- Joins a flexible lead to a terminal pin each time a laboratory tank is closed.
- Datum: the socket's mouth, on its axis.
- The pin is a 4 mm plug with a 4.3 mm sprung cage. It enters 11.9 mm; standard plugs 19 mm long must fit too.
- At the far end comes a 4 mm cable, whose stripped conductor fits a 1.5 mm hole and is soldered.
- Soft PVC is moulded round the outside and must not slip when the pin is drawn with up to 20 N.
- Room inside the PVC: 7 mm in diameter, 35 mm long.
- 200 V DC, 35 W; damp air with some buffer splash.
- 10,000 a year.

Everything here is round and on one axis, so I turn it from free-cutting C360 brass in two chuckings and plate it with nickel against the damp.

The bore is 4 mm and 19.6 mm deep, so a 19 mm plug does not bottom. It presses the 4.3 mm spring cage in by 0.15 mm a side. A 0.6 mm chamfer opens the mouth to 5.2 mm, which leads the cage in.

The body is 6 mm in diameter and 22 mm long, which leaves a 1 mm wall. A groove 2 mm wide and 0.4 mm deep, 6 mm from the mouth, fills with PVC and takes the pull.

Behind the body a 4 mm tail, 5 mm long, matches the cable's diameter. Its solder cup is 1.5 mm wide and 4 mm deep. Solid metal between cup and bore keeps solder out of the contact.

The model, in build123d:

```python
"""Socket."""

from build123d import *

PLUG_D = 4
SOCKET_D = 6
SOCKET_L = 22
BORE_L = 19.6
TAIL_L = 5
LEAD_IN, KEY_D, KEY_Z, KEY_W, CUP_D, CUP_L = 0.6, 5.2, 6, 2, 1.5, 4  # the conductor is soldered in the cup
CABLE_D = 4

r, bore, tail = SOCKET_D / 2, PLUG_D / 2, SOCKET_L + TAIL_L
with BuildPart() as socket:
    with BuildSketch(Plane.XZ) as section:
        Polygon((bore + LEAD_IN, 0), (r, 0), (r, SOCKET_L), (CABLE_D / 2, SOCKET_L), (CABLE_D / 2, tail), (CUP_D / 2, tail),
                (CUP_D / 2, tail - CUP_L), (0, tail - CUP_L - 0.45), (0, BORE_L + 1.2), (bore, BORE_L), (bore, LEAD_IN), align=None)
        fillet(section.vertices().sort_by_distance((CABLE_D / 2, SOCKET_L))[0], 0.4)
        with Locations((KEY_D / 2, KEY_Z)):
            Rectangle(1, KEY_W, align=Align.MIN, mode=Mode.SUBTRACT)
    revolve(axis=Axis.Z)

result = socket.part
```
